Needed 6,000 times a year, this is the engine-side half of a telescoping pump shaft: a fork on two bearing cups, 25.04 mm in diameter, whose clips need flat inner faces 22 ±0.015 mm either side of the joint's centre, and a stem that drives a sleeve. From that centre, the sleeve's internal spline (module 1, 32 teeth less the two in line with the ears, 25°, 30 mm bore, 33.75 mm major diameter) runs from 62.4 mm, where a stop ring of 29.6 mm bore sits, to a plug at 121 mm; the sleeve must close by 10 mm and open by 11 mm, sliding under torque. A rubber lip made for a 28 mm shaft rubs 50 mm from the centre, and the peak is 450 Nm, or 9.8 kN on each cup.

Fork and stem are one 42CrMo4 forging, made lying flat so that the dies part through both ears. The lip fixes the neck at 28 mm, and 450 Nm shears it at 104 MPa, which leaves ample margin.

The stops set the teeth's ends. They start at 62.4 + 11 = 73.4 mm, with square ends that meet the stop ring, and finish at 121 - 10 = 111 mm, where the tip meets the plug. The tips are ground to 33.7 mm, so the spline centres on them with 0.05 mm of play. A 2.5 mm ramp at the tip leads the teeth into seal and sleeve.

The spline is hobbed with all 32 teeth, and the long neck gives the hob its run-out. The two teeth in line with the ears are then milled away down to the 29.5 mm root, since the sleeve has no spaces for them. The stem is induction hardened against sliding wear, and the neck is ground for the lip. The cups press into 25 mm bores.

The part in FreeCAD (millimetres):

```python
"""Yoke shaft. The square ends of its teeth meet the stop ring, and its tip meets the sleeve's plug."""

import FreeCAD as App
import Part
from FreeCAD import Vector
from math import acos, atan2, cos, pi, radians, sin, sqrt, tan

CENTRES = 156
SLIP_IN, SLIP_OUT = 10, 11  # the travel of the spline, to the sleeve's plug and to the stop ring
CUP_D = 25
CUP_TOP = 32
EAR_FACE = 22  # an ear's inner face, on which the clip bears
LEAD_D, LEAD_AT, LEAD_R = 25.8, 30.1, 1.5  # the level, rounded mouth of an ear's bore
PLAY = 0.05
LEAST_DRAFT, THROAT_DRAFT = 3.5, 7
THROAT_W, EDGE_R = 38, 2
FACING_D, FACING_REACH = 100, 16  # the sweep of the cutter that mills the ears' inner faces
SLIP_MODULE, SLIP_TEETH, SLIP_BACKLASH, SLIP_D = 1, 32, 0.1, 33.7
SLIP_ANGLE = 25
SLIP_ROOT, SLIP_MAJOR = SLIP_MODULE * (SLIP_TEETH - 2.5), SLIP_D + PLAY
SLEEVE_END = 95
PLUG_FLOOR = 35
STOP_SEAT = 1.4
NECK_D, NECK_AT, NECK_R, COLLAR_D = 28, 38, 0.8, 31
SHAFT_EAR_R, SHAFT_FLARE, SHAFT_THROAT, SHAFT_CORNER = 16.5, 2, 25, 10
SHAFT_BELL, SHAFT_BELL_R = [(-20, 33), (23, 34), (35, COLLAR_D / 2)], 5  # (x, radius), and the rounding of its corners
SHAFT_FACET = [(-25, 32.5), (21, 32.5), (34, 17), (50, 17), (50, 50), (-25, 50)]  # flats along ear and back, (x, y)
SHAFT_RIB = [(-20, -3), (16.5, -8.5), (18, 0), (16.5, 8.5), (-20, 3)]  # along each ear, (x, z)
SPLINE_AT, SHAFT_END = CENTRES - SLEEVE_END + STOP_SEAT + SLIP_OUT, CENTRES - PLUG_FLOOR - SLIP_IN
RAMP = 2.5  # at the tip only: it leads the teeth into seal and sleeve


def polygon_face(points):
    return Part.Face(Part.makePolygon(points + points[:1]))


def spline_section(module, teeth, angle, minor, major, wider, left_out=()):
    """An involute spline with tooth 0 on the Y axis; its teeth are so much wider than half the pitch."""
    base = module * teeth * cos(radians(angle)) / 2

    def at(r, turn):
        return Vector(0, r * cos(turn), r * sin(turn))

    def flank(r, middle, side):
        roll = acos(min(base / r, 1))
        half = (pi / 2 + wider / module) / teeth + tan(radians(angle)) - radians(angle) - tan(roll) + roll
        return at(r, middle + side * half)

    radii = (minor / 2, (minor + major) / 4, major / 2)
    middles = [2 * pi * k / teeth for k in range(teeth) if k not in left_out]
    arcs = []
    for middle, following in zip(middles, middles[1:] + [middles[0] + 2 * pi]):
        rise = [flank(r, middle, -1) for r in radii]
        fall = [flank(r, middle, 1) for r in reversed(radii)]
        arcs += [
            Part.Arc(*rise),
            Part.Arc(rise[2], at(major / 2, middle), fall[0]),
            Part.Arc(*fall),
            Part.Arc(fall[2], at(minor / 2, (middle + following) / 2), flank(minor / 2, following, -1)),
        ]
    return Part.Face(Part.Wire([arc.toShape() for arc in arcs]))


def ear_outline(radius, flare, length):
    """An ear seen along its bore: a round tip, and sides that spread toward the body."""
    lean = radians(flare)
    x, z = -radius * sin(lean), radius * cos(lean)
    end_x, end_z = x + length * cos(lean), z + length * sin(lean)
    top_end, top = Vector(end_x, 0, end_z), Vector(x, 0, z)
    low_end, low = Vector(end_x, 0, -end_z), Vector(x, 0, -z)
    outline = [
        Part.LineSegment(top_end, top),
        Part.Arc(top, Vector(-radius, 0, 0), low),
        Part.LineSegment(low, low_end),
        Part.LineSegment(low_end, top_end),
    ]
    return Part.Face(Part.Wire([curve.toShape() for curve in outline]))


def throat_section(z):
    """The throat between the ears, which widens with the distance from the parting."""
    grown = abs(z) * tan(radians(THROAT_DRAFT))
    side, back, corner = THROAT_W / 2 + grown, SHAFT_THROAT + grown, SHAFT_CORNER + grown
    x, y = back - corner, side - corner
    diagonal = corner * sqrt(0.5)
    points = [
        Vector(-CUP_TOP, -side, z),
        Vector(x, -side, z),
        Vector(back, -y, z),
        Vector(back, y, z),
        Vector(x, side, z),
        Vector(-CUP_TOP, side, z),
    ]
    outline = [
        Part.LineSegment(points[0], points[1]),
        Part.Arc(points[1], Vector(x + diagonal, -y - diagonal, z), points[2]),
        Part.LineSegment(points[2], points[3]),
        Part.Arc(points[3], Vector(x + diagonal, y + diagonal, z), points[4]),
        Part.LineSegment(points[4], points[5]),
        Part.LineSegment(points[5], points[0]),
    ]
    return Part.Wire([curve.toShape() for curve in outline])


def forged_fork():
    """A fork with its collar, forged lying flat and parted on XY."""
    profile = [(SHAFT_BELL[0][0], 0), *SHAFT_BELL, (NECK_AT, COLLAR_D / 2), (NECK_AT, 0)]
    bell = polygon_face([Vector(x, 0, r) for x, r in profile]).revolve(Vector(0, 0, 0), Vector(1, 0, 0), 360)
    corners = [
        e for e in bell.Edges
        if isinstance(e.Curve, Part.Circle) and 0 < e.CenterOfMass.x < NECK_AT - 1
    ]
    bell = bell.makeFillet(SHAFT_BELL_R, corners)
    ears = ear_outline(SHAFT_EAR_R, SHAFT_FLARE, SHAFT_END)
    ears = ears.translated(Vector(0, -2 * CUP_TOP, 0)).extrude(Vector(0, 4 * CUP_TOP, 0))
    throat = Part.makeLoft([throat_section(z) for z in (-CUP_TOP, 0, CUP_TOP)], True, True)
    fork = bell.common(ears).cut(throat)

    def on_outline(face):
        if isinstance(face.Surface, Part.Cylinder):
            return face.CenterOfMass.x < 0
        return isinstance(face.Surface, Part.Plane) and abs(face.Surface.Axis.z) > 0.9

    # all round the ears' outline, but not where its round tips run into its sides
    edges = [
        e for face in fork.Faces if on_outline(face) for e in face.Edges
        if not (isinstance(e.Curve, Part.Line) and abs(e.CenterOfMass.x) < 1)
    ]
    return fork.makeFillet(EDGE_R, edges)


def ear_cuts():
    """What is cut from every fork: both cup bores in line, their mouths, and the inner faces for the clips."""
    along = Vector(0, 1, 0)
    bore = Part.makeCylinder(CUP_D / 2, 3 * CUP_TOP, Vector(0, -1.5 * CUP_TOP, 0), along)
    mouth = Part.makeCylinder(LEAD_D / 2, CUP_TOP, Vector(0, LEAD_AT, 0), along)
    mouth = mouth.makeFillet(LEAD_R, [e for e in mouth.Edges if abs(e.CenterOfMass.y - LEAD_AT) < 0.1])
    facing = Part.makeCylinder(
        FACING_D / 2, 2 * EAR_FACE, Vector(FACING_REACH - FACING_D / 2, -EAR_FACE, 0), along
    )
    return [bore, mouth, mouth.mirror(Vector(0, 0, 0), along), facing]


def shaft_forging():
    # with draft, the flats move inward together as they leave the parting
    (x1, y1), (x2, y2) = SHAFT_FACET[1:3]
    inward = SHAFT_THROAT * tan(radians(LEAST_DRAFT))
    shift = Vector(-inward * tan(atan2(y1 - y2, x2 - x1) / 2), -inward, SHAFT_THROAT)
    upper = polygon_face([Vector(x, y, 0) for x, y in SHAFT_FACET]).extrude(shift)
    # the cup's bore leaves a pad and a nib of the rib
    rib = polygon_face([Vector(x, 0, z) for x, z in SHAFT_RIB]).extrude(Vector(0, 3 * CUP_TOP, 0))
    rib = rib.makeFillet(EDGE_R, [e for e in rib.Edges if e.BoundBox.YLength > 1])
    facets = upper.fuse(upper.mirror(Vector(0, 0, 0), Vector(0, 0, 1))).cut(rib)
    return forged_fork().cut(facets).cut(facets.mirror(Vector(0, 0, 0), Vector(0, 1, 0)))


land, tips = NECK_D / 2, SLIP_D / 2
outline = [
    Vector(SPLINE_AT - NECK_R, land, 0),
    Vector(NECK_AT, land, 0),
    Vector(NECK_AT, 0, 0),
    Vector(SHAFT_END, 0, 0),
    Vector(SHAFT_END, tips - RAMP, 0),
    Vector(SHAFT_END - RAMP, tips, 0),
    Vector(SPLINE_AT, tips, 0),
    Vector(SPLINE_AT, land + NECK_R, 0),
]
diagonal = NECK_R * sqrt(0.5)
hollow = Part.Arc(
    outline[-1],
    Vector(SPLINE_AT - NECK_R + diagonal, land + NECK_R - diagonal, 0),
    outline[0],
)
turned = Part.Face(Part.Wire(Part.makePolygon(outline).Edges + [hollow.toShape()]))
turned = turned.revolve(Vector(0, 0, 0), Vector(1, 0, 0), 360)
# the teeth in line with the ears are left out
section = spline_section(
    SLIP_MODULE, SLIP_TEETH, SLIP_ANGLE, SLIP_ROOT, SLIP_MAJOR, -SLIP_BACKLASH,
    left_out=(0, SLIP_TEETH // 2),
)
stem = section.translated(Vector(NECK_AT, 0, 0)).extrude(Vector(SHAFT_END, 0, 0)).common(turned)

yoke = shaft_forging().fuse(stem)
neck = [
    e for e in yoke.Edges
    if isinstance(e.Curve, Part.Circle)
    and abs(e.CenterOfMass.x - NECK_AT) < 0.1
    and abs(e.Curve.Radius - land) < 0.1
]
yoke = yoke.makeFillet(NECK_R, neck)
for tool in ear_cuts():
    yoke = yoke.cut(tool)

result = yoke.removeSplitter()
Part.show(result)
```
